Please design the link between shoulder and elbow of a six-axis robot arm. Take z = 0 at the shoulder casting's end face, Ø117. From it stands a spigot, Ø105 and 18 mm long, with twelve radial M5 threads at z = 8.75, the first at 15°. The elbow casting's end face, Ø95, lies at z = 296. Its spigot points back at you, Ø85 and 18 mm long, with ten radial M4 threads 8.75 mm from that face, the first at 18°. Both spigots have 0.06 mm of play.

A rubber band 17.5 mm wide and 1.2 mm thick covers the screws at each end and must lie flush with the casting. Three 2.1 mm wires run through. The forearm passes outside, so stay within 62 mm of the axis.

The link sees 200 N m of bending in any direction, and the shoulder motor has little torque to spare: keep it under 1.5 kg. Indoor use, hands touch it. 1,200 a year.

Everything here is round about one axis, so I turn the link from thick-walled 6061-T6 tube and drill the screw holes. At 1,200 a year that needs no casting tool.

The middle is Ø94 with a Ø84 bore. Its section modulus is 29,500 mm³, so 200 N m gives 7 MPa. The weakest section is the elbow end, where seat, band groove and ten countersinks leave about 17,600 mm³: 11 MPa even with the full moment. Stiffness matters more than strength, and a large diameter with a 5 mm wall gives it for about 1.2 kg.

The shoulder end flares to Ø117 through radii of 36 and 5 mm, and the bore tapers along with it to save mass. Both seats are 19 mm deep, 1 mm more than the spigots, so the tube's ends bear on the castings' faces. Grooves take the bands, their floors 1.2 mm below the castings' outsides. At the elbow the tube is Ø94 against the casting's Ø95, so there the groove is only 0.7 mm deep and the band, flush with the casting, stands 0.5 mm proud of the tube. The countersinks sink the heads below the groove floor and leave at least 1.2 mm of straight hole.

The model, in FreeCAD:

```python
"""Upper arm tube."""

import math
import FreeCAD as App
import Part
from FreeCAD import Vector

UPPER_ARM = 427
CLEARANCE = {2.5: 2.9, 3: 3.4, 4: 4.5, 5: 5.5, 6: 6.6, 8: 9}
SUNK_HEAD = 2.24  # ISO 10642: head over thread diameter
LEAD_IN = 0.5
EDGE = 0.3
RUBBER = 1.2  # rings and bands
BAND_WIDTH = 17.5
SPIGOT_LENGTH = 18
JOINT_SIZES = dict(
    radius=(58.5, 47.5),
    spigot_d=(105, 85),
    link_screws=((12, 5, 12), (10, 4, 10)),  # count, thread, length
)


class JointSize:
    """One column of JOINT_SIZES."""

    def __init__(s, column):
        s.radius = JOINT_SIZES["radius"][column]
        s.spigot_d = JOINT_SIZES["spigot_d"][column]
        s.link_screws = JOINT_SIZES["link_screws"][column]


class Tube:
    def __init__(t, wide, narrow, length, radius, bore, flare):
        t.wide, t.narrow, t.length = wide, narrow, length
        t.radius, t.bore = radius, bore
        t.flare = flare  # from, to


LARGE, MIDDLE = JointSize(0), JointSize(1)
SHOULDER_PORT = 69
ELBOW_PORT = 62
UPPER_TUBE = Tube(LARGE, MIDDLE, UPPER_ARM - SHOULDER_PORT - ELBOW_PORT, 47, 84, (23, 37))
FLARE_RADII = (5, 36)
Z_AXIS = Vector(0, 0, 1)


def spaced(count):
    """Even angles, the first half a step from the x axis."""
    return [(k + 0.5) * 360 / count for k in range(count)]


def eased(corners):
    """A closed outline from corners (r, z), (r, z, chamfer) or (r, z, "R", radius).

    Gives (start, middle, end) of each corner; only arcs have a middle."""
    out = []
    for before, (r, z, *ease), after in zip(corners[-1:] + corners, corners, corners[1:] + corners[:1]):
        here = Vector(r, 0, z)
        if not ease:
            out.append((here, None, here))
            continue
        come = (here - Vector(before[0], 0, before[1])).normalize()
        go = (Vector(after[0], 0, after[1]) - here).normalize()
        reach, middle = ease[0], None
        if ease[0] == "R":
            radius, turn = ease[1], come.getAngle(go)
            reach = radius * math.tan(turn / 2)
            middle = here + (go - come).normalize() * (radius / math.cos(turn / 2) - radius)
        out.append((here - come * reach, middle, here + go * reach))
    return out


def half_section(corners):
    points = eased(corners)
    edges = []
    for (_, _, last), (start, middle, end) in zip(points[-1:] + points, points):
        edges.append(Part.LineSegment(last, start).toShape())
        if middle is not None:
            edges.append(Part.Arc(start, middle, end).toShape())
        elif start.distanceToPoint(end) > 1e-6:
            edges.append(Part.LineSegment(start, end).toShape())
    return Part.Face(Part.Wire(edges))


def hole_shape(d, depth):
    """A countersunk through hole, down from the origin."""
    r = d / 2
    sink = SUNK_HEAD * math.floor(d) / 2 + EDGE
    section = half_section([(0, -depth), (r, -depth), (r, r - sink), (sink + 1, 1), (0, 1)])
    return section.revolve(Vector(0, 0, 0), Z_AXIS, 360)


def link_screw_places(s, r):
    """Radial places under the middle of a band; z runs along the link from the port's shoulder."""
    outward = App.Placement(Vector(r, 0, BAND_WIDTH / 2), App.Rotation(Vector(0, 1, 0), 90))
    return [
        App.Placement(Vector(0, 0, 0), App.Rotation(Z_AXIS, angle)) * outward
        for angle in spaced(s.link_screws[0])
    ]


def tube_profile(t):
    wide, narrow, (start, end) = t.wide, t.narrow, t.flare
    seat, bore = SPIGOT_LENGTH + 1, t.bore / 2
    return [
        (wide.spigot_d / 2, 0, LEAD_IN), (wide.radius - RUBBER, 0), (wide.radius - RUBBER, BAND_WIDTH), (wide.radius, BAND_WIDTH),
        (wide.radius, start, "R", FLARE_RADII[0]), (t.radius, end, "R", FLARE_RADII[1]),
        (t.radius, t.length - BAND_WIDTH), (narrow.radius - RUBBER, t.length - BAND_WIDTH), (narrow.radius - RUBBER, t.length),
        (narrow.spigot_d / 2, t.length, LEAD_IN), (narrow.spigot_d / 2, t.length - seat), (bore, t.length - seat - 1),
        (bore, end - 2), (wide.spigot_d / 2, seat),
    ]


def tube_ends(t):
    turned = App.Placement(Vector(0, 0, t.length), App.Rotation(Vector(1, 0, 0), 180))
    return (t.wide, App.Placement()), (t.narrow, turned)


def tube_holes(t):
    holes = []
    for s, end in tube_ends(t):
        hole = hole_shape(CLEARANCE[s.link_screws[1]], s.radius - s.spigot_d / 2)
        for at in link_screw_places(s, s.radius - RUBBER):
            holes.append(hole.transformed((end * at).toMatrix()))
    return holes


profile = tube_profile(UPPER_TUBE)
holes = tube_holes(UPPER_TUBE)

piece = half_section(profile).revolve(Vector(0, 0, 0), Z_AXIS, 360)
result = piece.cut(holes)
Part.show(result)
```
